- Carries one of the two roller chains of a chip conveyor's belt on its loaded run, from the tail to the head.
- x counts from the tail end, y from the centreline, z from the shop floor.
- Rollers: 30 mm diameter, 9.4 mm wide, 63 mm apart, centred on y = 140. The belt may drift 1.5 mm sideways.
- The chain's pins run at z = 107, bend upward at 500 mm radius about (2547, 607), climb at 60°, and bend level at 280 mm radius about (3727, 1092).
- The belt comes down from a tail disc of 48 mm radius at x = 110. At the head it passes to a sprocket of 73 mm tip radius, whose axis is at z = 1309 and may come back to x = 3810.
- The wall's inner face is at y = 181. Cross ties pass underneath; their height can follow.
- In a jam one chain may pull 3.33 kN, which presses each roller down with 0.75 kN in the upper bend.
- Coolant and steel fines; 300 a year.

The rollers need a smooth path 15 mm below the pins, through two bends in opposite directions. A constant strip of S235, 48 × 4 mm, gives this: laser cut flat, rolled at the two bends, welded to the wall along one edge and painted.

The width follows from the chain. From the wall to the roller's inner edge is 181 − 135.3 = 45.7 mm; 48 mm still supports the whole roller when the belt drifts 1.5 mm.

The upper bend sets the thickness. The strip bends inside the pins, so each 59 mm of it carries one roller, up to 42.5 mm out from the wall when the belt drifts: 750 × 42.5 / (59 × 4² / 6) = 203 MPa, below the 235 MPa yield. At 3 mm it would be 360 MPa.

The strip starts at x = 200, clear of the tail disc. It ends at x = 3738, just past the upper bend, where the sprocket's teeth still miss it by about 11 mm with the shaft fully back.

CAD program (build123d, mm):

```python
"""Carry track. x and z are the conveyor's; the strip's middle lies at y = 0 here, and 157 mm from the centreline in the conveyor."""

import math
from build123d import *

BASE = 8  # height of the conveyor's underside above the shop floor
ANGLE = 60
SIN, COS = math.sin(math.radians(ANGLE)), math.cos(math.radians(ANGLE))
FOOT_X = 2888  # where the incline's underside meets the floor
PITCH = 63
ROLLER_D = 30
SHAFT_Z = 1309
TEETH = 6
PITCH_R = PITCH / 2 / math.sin(math.pi / TEETH)
CARRY_Z = 107
FOOT_R, KNEE_R = 500, 280
TRACK_W = 48
TRACK_T = 4
CARRY_TRACK_X = (200, 3738)
HOLD_LEAD = (70, 19)


def slope(s, n):
    """x and z of a point of the incline."""
    return FOOT_X + s * COS - n * SIN, s * SIN + n * COS


def level(n, z):
    """The point at height z that lies n inside the incline's underside."""
    return slope((z - n * COS) / SIN, n)


def folded(points, t, radii=None):
    """The section of a bent strip. Its metal lies to the left of the line through points; the inner radii are t unless given."""
    points = [Vector(p) for p in points]
    ways = [(b - a).normalized() for a, b in zip(points, points[1:])]
    lefts = [Vector(-w.Y, w.X) for w in ways]
    back = [p + (a + b) * (t / (1 + a.dot(b))) for p, a, b in zip(points, lefts[:1] + lefts, lefts + lefts[-1:])]
    turns_left = [a.cross(b).Z > 0 for a, b in zip(ways, ways[1:])]
    radii = radii or [t] * len(turns_left)
    with BuildSketch() as section:
        with BuildLine():
            FilletPolyline(*points, radius=[r + t * left for r, left in zip(radii, turns_left)])
            FilletPolyline(*back, radius=[r + t * (not left) for r, left in zip(radii, turns_left)])
            Line(points[0], back[0])
            Line(points[-1], back[-1])
        make_face()
    return section.sketch


def run_section(z, lift, t, start, end_z=None, end_x=None, lead=None, end_lead=None):
    """A strip whose underside lies lift above the pins of the run at height z. It ends on the incline at end_z, or in the head at end_x.
    Leads, by length and rise, bend its ends away from the rollers, which also run backward to clear a jam."""
    n, away = z - BASE + lift, math.copysign(1, lift)
    points, radii = [(start, z + lift), level(n, z + lift)], [FOOT_R + CARRY_Z - z - lift - t]
    if lead:
        points, radii = [(start - lead[0], z + lift + away * lead[1]), *points], [lead[0] if lead == HOLD_LEAD else t, *radii]
    if end_z:
        s = (end_z - n * COS) / SIN
        points += [slope(s, n), *([slope(s + end_lead[0], n + away * end_lead[1])] if end_lead else [])]
    else:
        top = SHAFT_Z + lift + (PITCH_R if z == CARRY_Z else -PITCH_R)
        points += [level(n, top), *([(end_x - end_lead[0], top), (end_x, top + away * end_lead[1])] if end_lead else [(end_x, top)])]
        radii += [KNEE_R + lift]
    return folded(points, t, radii + [t] * bool(end_lead))


section = run_section(CARRY_Z, -ROLLER_D / 2 - TRACK_T, TRACK_T, CARRY_TRACK_X[0], end_x=CARRY_TRACK_X[1])
width = TRACK_W

with BuildPart() as piece:
    with BuildSketch(Plane.XZ):
        add(section)
    extrude(amount=width / 2, both=True)

result = piece.part
```
